Light equipment boxes and a camera sit on round arm booms, two saddles under each. The boom's axis is the datum. The tube's surface lies at a radius of 203.2 mm and a cloth sleeve brings it to 205.2; a 1.6 mm washer lies in the cloth round the screw. Above, the saddle meets a flat sheet base 3 mm thick. One M8 x 35 screw goes down through base and saddle into a tapped hole in the tube, whose wall can be as thin as 12 mm and has hoses behind it. A box weighs about 5 kg, and the boom turns it to any angle. Six pairs make 12 saddles a year.

A flat base on a round tube would rock, so the saddle has a flat top and a hollow underside of 205 mm radius that beds on the cloth. It is 180 mm wide, which gives a light box a broad footing across the boom.

The profile is cut from 20 mm 6061-T6 plate in one pass, and only the 9 mm screw hole is drilled afterwards, through the middle of the edge. Milling the hollow from a block would take longer for the same shape.

Height follows from the screw. With 22 mm at the crown, the flat lies 227 mm from the axis. Of the 35 mm screw, 35 - 3 - 23.8 = 8.2 mm enters the tube. That is one diameter of thread for a 5 kg box, and it doesn't come through a 12 mm wall.

The part in build123d (millimetres):

```python
"""Pack saddle. Its flat top lies at y = 0; the boom's axis runs along z at y = -227."""

from types import SimpleNamespace as Sizes
from build123d import *

CLEAR = {3: 3.4, 5: 5.5, 6: 6.6, 8: 9, 10: 11, 12: 13.5, 16: 17.5, 20: 22, 24: 26, 36: 39}  # ISO 273
PACK_SADDLE = Sizes(wide=180, t=20, bore=410, crown=22, screw=8)
PACK_R = PACK_SADDLE.bore / 2 + PACK_SADDLE.crown
UP = (Align.CENTER, Align.CENTER, Align.MIN)


def rounds_at(points, d, z0, z1, mode=Mode.ADD, at=Location()):
    with Locations(*[at * Pos(x, y, (z0 + z1) / 2) for x, y in points]):
        Cylinder(d / 2, abs(z1 - z0), mode=mode)


def holes(points, d, z0, z1, at=Location()):
    rounds_at(points, d, z0, z1, Mode.SUBTRACT, at)


def drilled(places, d, deep):
    """Holes that go in against each place's z."""
    with Locations(*[place * Pos(0, 0, -deep / 2) for place in places]):
        Cylinder(d / 2, deep, mode=Mode.SUBTRACT)


SADDLE_HOLE = Plane((0, 0, PACK_SADDLE.t / 2), z_dir=(0, 1, 0)).location

s = PACK_SADDLE
with BuildPart() as saddle:
    with Locations((0, -s.crown - 4)):
        Box(s.wide, 2 * s.crown + 8, s.t, align=UP)
    holes([(0, -PACK_R)], s.bore, 0, s.t)
    drilled([SADDLE_HOLE], CLEAR[s.screw], s.crown + 1)

result = saddle.part
```
